Between a delivery robot's waist and its head, the right flank needs a cover that also forms the shoulder and the recessed neck, where an 8 mm wide light strip is glued under the head's overhanging edge. From the floor under the drive axle's middle, its fixings are M4 threads in a post, whose screw seats lie 83.5 mm ahead and 206 out, at 660 and 790 mm height, and two outward-facing tabs, one 204 mm behind, 165 out and 598 up, the other 55 behind, 166 out and 932 up; the strip's 6 mm round plug passes inward 40 mm behind and 969 up. It meets the lower cover at 573 mm, the rear cover 120 mm out, the door along a line from 99 mm ahead at 573 through 87 ahead at 800 to 130 ahead at 932, and the head along a line from there through 100 ahead at 962 to 200 behind at 1,090; 3,000 a year, indoors, no screws showing.

The neck is the shape that matters. The wall runs in from the shoulder to about 182 mm from the robot's middle, then flares out again to the head's edge, which overhangs the light strip; the strip sticks to the nearly upright wall just below the flare. Seen from the side this is an open valley, so it needs no slide and the cover comes out of a plain two-half mould in 3 mm ABS.

The valley's front corner has a 50 mm radius and its rim is rounded to 6 mm, so that a cloth runs through it. A 6.5 mm hole lets the strip's plug through the neck wall.

Two forked lugs reach in to the post and slide into place as the cover goes on sideways. Two bosses meet the deck tabs and take 4.2 mm tapping screws from inside, so nothing shows outside. The cover ends 1 mm from its fixed neighbours, and a narrow facet runs down to the door.

CAD program (CadQuery, mm):

```python
"""Right upper cover."""

import math
import cadquery as cq

WALL = 3
SEAM = 1  # between fixed covers
PIN_DRAFT = 0.6  # of bosses and their holes
HULL = ((-266, 50, 270, 50, 226, 2.4), (-268, 140, 271, 140, 229, 2.4), (-262, 244, 270, 244, 229.5, 2.4),
        (-251, 400, 265, 400, 229.5, 2.4), (-238, 573, 255, 573, 229.5, 2.4), (-227, 710, 243, 720, 229, 2.5),
        (-216, 800, 228, 845, 227, 2.6), (-205, 855, 205, 940, 221, 2.7), (-193, 895, 168, 1000, 212, 2.9),
        (-183, 920, 146, 1035, 203, 3.2), (-171, 940, 124, 1060, 195, 3.5), (-158, 956, 92, 1075, 187, 3.8),
        (-146, 965, 53, 1071, 181, 4.2))
DOOR_INSET = (4, 4, 4, 4, 4, 4, 4, 4, 3, 1, 0, 0, 0)  # the doors lie this far inside the side covers, row by row
FRONT = tuple((*row[:4], row[4] - inset, row[5]) for row, inset in zip(HULL, DOOR_INSET))
NECK = ((-280, 818, 275, 818, 276, 2.6), (-200, 866, 195, 866, 196, 2.6), (-190, 886, 122, 1012, 182, 3), (-290, 912, 200, 1110, 270, 3))
SCOOP_FRONT = ((250, -12, -112), (170, 70, -30))  # at a y: x of the scoop's front bevel at its foot and its top
SCOOP_Z = (826, 970, 1140)  # foot, front top, rear top
SCOOP_BLEND, SCOOP_CORNER = 6, 50
SLOT_TOP = 243
DOOR_EDGE = ((-112, 243), (-99, 573), (-87, 800), (-87, 825), (-91, 846), (-110, 889), (-130, 932))  # x, z
FRAME_BEVEL = 24
BAND_Z = (564, 582)
HEAD_SEAM = ((-100, 962), (200, 1090))  # x, z
BACK_HALF = 120  # half width of rear cover and hatch
BROW_LEAD = (40, 969.4)  # x, z
PILOT = {2.9: 2.3, 3.5: 2.8, 4.2: 3.3}  # for tapping screws
PLATE_T = 3
TIER = 334
DECK = tuple(SLOT_TOP + PLATE_T + k * TIER for k in range(3))  # top faces of lower, middle and head deck
UNDER = tuple(z - PLATE_T for z in DECK)
POST = (25, 14)
FRONT_POST, REAR_POST = (-68.5, 206), (152, 85)
TAB_HOLE = 18
SIDE_TABS = ((180, 190, DECK[0] + 50), (176, 185, UNDER[1] - TAB_HOLE), (204, 165, DECK[1] + TAB_HOLE), (55, 166, DECK[2] + TAB_HOLE))
SIDE_LUGS_Z = (330, 510, 660, 790)
LUG_T, LUG_W = 2.4, 14
LINER_WALL = 2.5
LINER_X = (FRONT_POST[0] - POST[0] / 2 - LINER_WALL, REAR_POST[0] - POST[1] / 2)
X = cq.Vector(1, 0, 0)
Y = cq.Vector(0, 1, 0)


def zone(points, y0=-300, y1=300):
    """An outline of the side view, extruded across the robot."""
    return cq.Workplane("XZ", origin=(0, y0, 0)).polyline(points).close().extrude(y0 - y1)


def peg(point, way, d, length, draft=0):
    """A boss, cup or hole that is d across at point and widens along way."""
    if draft:
        return cq.Solid.makeCone(d / 2, d / 2 + length * math.tan(math.radians(draft)), length, cq.Vector(point), way)
    return cq.Solid.makeCylinder(d / 2, length, cq.Vector(point), way)


def ruled(*outlines):
    return cq.Solid.makeLoft([cq.Wire.makePolygon([cq.Vector(p) for p in points], close=True) for points in outlines], True)


def ring(points):
    return cq.Wire.assembleEdges([cq.Edge.makeSpline(points, periodic=True, parameters=list(range(len(points) + 1)))])


def plan(row, count=32, ends=4.6):
    """Points round one row: a bowed front and back, round corners and nearly flat sides."""
    xf, zf, xr, zr, half, full = row
    middle, along = cq.Vector(xf + xr, 0, zf + zr) / 2, cq.Vector(xr - xf, 0, zr - zf) / 2
    points = []
    for k in range(count):
        c, s, r = math.cos(k * math.tau / count), math.sin(k * math.tau / count), 1
        for _ in range(20):
            r /= (abs(r * c) ** ends + abs(r * s) ** full) ** (2 / (ends + full))
        points.append(middle + along * (r * c) + Y * (half * r * s))
    return points


def inward(net, depth):
    """Rings of points, moved into their body square to its surface."""
    caps = [(r[len(r) // 4] - r[0]).cross(r[len(r) // 2] - r[0]).normalized() for r in (net[0], net[-1])]
    out = []
    for i, row in enumerate(net):
        moved = []
        for k, point in enumerate(row):
            along = row[(k + 1) % len(row)] - row[k - 1]
            below = along.cross(point - net[i - 1][k]).normalized() if i else caps[0] * -1
            above = along.cross(net[i + 1][k] - point).normalized() if i + 1 < len(net) else caps[1]
            moved.append(point - (below + above) * (depth / (1 + below.dot(above))))
        out.append(moved)
    return out


def faired(line):
    """The points of a line, with more of them on the smooth curve between."""
    chords = [b - a for a, b in zip(line, line[1:])]
    ways = [(a / a.dot(a) + b / b.dot(b)).normalized() for a, b in zip(chords, chords[1:])]
    ways = [chords[0].normalized() * 2 - ways[0], *ways, chords[-1].normalized() * 2 - ways[-1]]
    points = [p for start, chord, a, b in zip(line, chords, ways, ways[1:]) for p in (start, start + chord / 2 + (a - b) * (chord.Length / 8))]
    return [*points, line[-1] - ways[-1] * (chords[-1].Length / 16), line[-1]]


def body(rows, depth=0, creased=False, start=0):
    """The solid through rows, or what lies deeper than depth inside it; each ring begins at its point number start."""
    net = inward([plan(row) for row in rows], depth)
    if not creased:
        net = zip(*(faired(line) for line in zip(*net)))
    return cq.Solid.makeLoft([ring([*points[start:], *points[:start]]) for points in net], creased)


def hit(solid, point, way):
    """Where a ray from inside leaves the solid."""
    start = cq.Vector(point)
    inside = cq.Edge.makeLine(start, start + way * 400).intersect(solid)
    found = [v.Center() for v in inside.Vertices()]
    return min((p for p in found if (p - start).dot(way) > 0.01), key=lambda p: (p - start).Length)


def scoop(depth):
    """The hollow that runs round the neck, between shoulder and brow."""
    foot, top, rear = SCOOP_Z
    stations = [*SCOOP_FRONT, *((-y, a, b) for y, a, b in reversed(SCOOP_FRONT))]
    hollow = ruled(*([(a - 1.6 * depth, y, foot), (300, y, foot), (300, y, rear), (b - 1.6 * depth, y, top)] for y, a, b in stations))
    return (
        cq.Workplane(obj=hollow)
        .cut(cq.Workplane(obj=body(NECK, depth, True, 16)))
        .edges()
        .filter(lambda e: e.positionAt(0.5).x < 20 and e.positionAt(0.5).z < NECK[1][1])
        .fillet(SCOOP_CORNER + depth)
    )


def frame_bevel(depth):
    """The narrow facet that leads from the right side cover down to the doors."""
    (x0, z0), (x1, z1), (x2, z2) = DOOR_EDGE[:3]
    doors, sides = body(FRONT), body(HULL)
    sections = []
    for x, z in [(x0, z0 - 8), (x1, z1), ((x1 + x2) / 2, (z1 + z2) / 2), *DOOR_EDGE[2:-1], (DOOR_EDGE[-1][0] - 2, DOOR_EDGE[-1][1] + 4)]:
        low, high = hit(doors, (x, 0, z), Y), hit(sides, (x + FRAME_BEVEL, 0, z), Y)
        shift = Y * (3 * (z > DOOR_EDGE[-1][1]) - depth)
        a, b = low - (high - low) * 0.4 + shift, high + (high - low) * 0.6 + shift
        sections.append([a, b, b + Y * 20, a + Y * 30])
    return cq.Workplane(obj=ruled(*sections))


def upper_skin(depth):
    skin = cq.Workplane(obj=body(HULL, depth, start=16)).cut(scoop(depth))
    if not depth:
        skin = (
            skin.edges()
            .filter(lambda e: e.BoundingBox().xmin > SCOOP_FRONT[0][2] and e.BoundingBox().ylen > 1)
            .fillet(SCOOP_BLEND)
        )
    return skin.cut(frame_bevel(depth))


def door_edge(shift):
    """The line between doors and side covers, from the floor up."""
    return [(DOOR_EDGE[0][0] + shift, 0), *((x + shift, z) for x, z in DOOR_EDGE)]


def head_seam(shift):
    x, z = DOOR_EDGE[-1]
    return [(x, z + shift), *((x, z + shift) for x, z in HEAD_SEAM), (300, HEAD_SEAM[-1][1] + shift)]


def boss(point, way, screw):
    return peg(point, way, 2 * screw, 70, PIN_DRAFT)


def pilot(skin, point, way, screw):
    return peg(point, way, PILOT[screw], (hit(skin, point, way) - cq.Vector(point)).Length - WALL - 1, -PIN_DRAFT)


def lug(seat, normal):
    """A forked lug that reaches in from the right cover and lies on a face at seat."""
    plane = cq.Plane(origin=seat, xDir=Y, normal=normal)
    lean = math.tan(math.radians(0.55))

    def corners(u):
        return [
            plane.toWorldCoords((u, v * (LUG_W / 2 + 2 * u * lean), LUG_T / 2 + w * (LUG_T / 2 + (u - 4) * lean)))
            for v, w in ((-1, -1), (1, -1), (1, 1), (-1, 1))
        ]

    notch = (
        cq.Workplane(plane)
        .polyline([(-8, -2.5), (2.3, -2.2), (2.3, 2.2), (-8, 2.5)])
        .close()
        .extrude(6, both=True)
    )
    return cq.Workplane(obj=ruled(corners(-6), corners(30))).cut(notch).val()


def side_fixings(tier):
    lugs = [lug((LINER_X[0], FRONT_POST[1], z), X * -1) for z in SIDE_LUGS_Z[2 * tier:2 * tier + 2]]
    return lugs + [boss(point, Y, 4.2) for point in SIDE_TABS[2 * tier:2 * tier + 2]]


def brow_socket():
    """Where the right brow light's socket ends, inside its cover"""
    x, z = BROW_LEAD
    return cq.Vector(x, round(hit(body(NECK, 0, True, 16), (x, 0, z), Y).y) - 7, z)


def make_right_upper_cover():
    seam = sum(BAND_Z) / 2 + SEAM / 2
    skin = upper_skin(0)
    outline = [(DOOR_EDGE[1][0] + SEAM / 2, seam), *door_edge(SEAM / 2)[3:-1], *head_seam(0), (300, seam)]

    inside = upper_skin(WALL)
    for fixing in side_fixings(1):
        inside = inside.cut(cq.Workplane(obj=fixing))

    cover = skin.intersect(zone(outline, BACK_HALF + SEAM)).cut(inside)
    for point in SIDE_TABS[2:]:
        cover = cover.cut(cq.Workplane(obj=pilot(skin.val(), point, Y, 4.2)))
    return cover.cut(cq.Workplane(obj=peg(brow_socket(), Y, 6.5, 12)))


result = make_right_upper_cover()
```
